A thin membrane lets a sealed drone hull breathe. It must be guarded from fingers, sand and splashes, while air still reaches it.

- The membrane lies on a cone that falls outward at 17 degrees. Measured in plan from the cone's axis, it spans 37.6 to 62.4 mm and is 41.4 mm across at its widest, about 57 mm out. It is 0.2 mm thick.
- Below it, the wall has five slots 2.4 mm wide, across the slope, centred 42, 46, 50, 54 and 58 mm out. Nothing may strike the membrane straight through over these.
- The guard must not touch the membrane, and should open at least 200 mm² to the air.
- Water must run off.
- Sun and salt spray. 3,000 a year.

The membrane is weakest where the wall below it is open, so the cover's bars stand over those openings. Its six slots are centred 40, 44, 48, 52, 56 and 60 mm out and are 1.4 mm wide. In plan they miss the wall's slots by 0.1 mm, and a jet from straight above meets a bar or a supported strip of membrane.

Together the slots open about 248 mm². A 0.5 mm gap under the bars spreads the air over the whole membrane.

The cover follows the cone and is 1.5 mm thick over the gap, so it stands only 2.2 mm proud and water runs off its top. A rim 1.5 mm wide surrounds the membrane, but for two gaps, and gives the glue its face.

Behind a closed rim, what comes in through the slots stands until it spills over the lowest slot's edge, and by then it covers the wall's outermost slot and the ends of the next. So the rim has two gaps 3 mm wide, through its full width and height, one at each of its two lower corners, where the space under the bars is lowest. They must stay free of glue. Each bares 0.6 mm of the membrane's edge, which lies on closed wall. A jet from the side can enter a gap, but over the wall's slots it only grazes the membrane, at 5 degrees or so.

The gaps alone may not empty the space under the bars: at 0.5 mm high, surface tension can hold water there against the 8 mm or so that the membrane falls. A cover with both gaps must be wetted with salt water on the hatch, and if water stays over the wall's slots, that space must be made deeper.

PC-ABS is injection moulded, parted along the conical top with the gate at the outer rim. Plain PC-ABS turns brittle in the sun, so the cover takes a black, UV-stabilised grade. All slots and both gaps run in the direction of draw, so the mould needs no slides.

CAD program (build123d, mm):

```python
"""Vent cover."""

from build123d import *

RIM = (73, 73, 28)
Z_HATCH = 146
CONE_EDGE, CONE_TOP = (70, 148.6), (25, 162.5)
VENT_PATCH = [(36, -12), (57, -23), (64, -18), (64, 18), (57, 23), (36, 12)]
VENT_SLOTS = [(40, 21), (44, 27), (48, 31), (52, 35), (56, 37), (60, 28)]  # distance from the centre, length
VENT_SLOT_W, VENT_T, VENT_RIM, MEMBRANE_T, VENT_GAP = 1.4, 1.5, 1.5, 0.2, 0.5
VENT_DRAINS, VENT_DRAIN_FROM, VENT_DRAIN_W = (-14.9, 14.9), 63.9, 3  # gaps in the rim's lower corners, which let water out: angles, distance from the centre, width


def profile(*points):
    """A half section in the XZ plane, from (radius, height) points."""
    return Face(Wire.make_polygon([(r, 0, z) for r, z in points]))


def cone_z(r):
    return CONE_EDGE[1] + (CONE_EDGE[0] - r) * (CONE_TOP[1] - CONE_EDGE[1]) / (CONE_EDGE[0] - CONE_TOP[0])


def cone_layer(low, high):
    """A layer that lies on the hatch's cone."""
    inner, outer = CONE_TOP[0], RIM[0] + 5
    return Solid.revolve(profile((inner, cone_z(inner) + low), (outer, cone_z(outer) + low), (outer, cone_z(outer) + high), (inner, cone_z(inner) + high)), 360, Axis.Z).moved(Rot(0, 0, 180))


def vent_outline(inset=0):
    with BuildSketch(Plane.XY.offset(Z_HATCH)) as shape:
        Polygon(*VENT_PATCH, align=None)
        fillet(shape.vertices(), 4)
        if inset:
            offset(amount=-inset)
    return shape.sketch


with BuildPart() as recess:
    extrude(vent_outline(VENT_RIM), 20)
    add(cone_layer(-1, MEMBRANE_T + VENT_GAP), mode=Mode.INTERSECT)
with BuildPart() as cover:
    extrude(vent_outline(), 20)
    with BuildSketch(Plane.XY.offset(Z_HATCH)):
        for at, length in VENT_SLOTS:
            with Locations((at, 0)):
                SlotOverall(length, VENT_SLOT_W, rotation=90)
        for angle in VENT_DRAINS:
            with PolarLocations(VENT_DRAIN_FROM, 1, angle):
                Rectangle(5, VENT_DRAIN_W, align=(Align.MIN, Align.CENTER))
    extrude(amount=20, mode=Mode.SUBTRACT)
    add(cone_layer(0, MEMBRANE_T + VENT_GAP + VENT_T), mode=Mode.INTERSECT)
    add(recess.part, mode=Mode.SUBTRACT)

result = cover.part
```
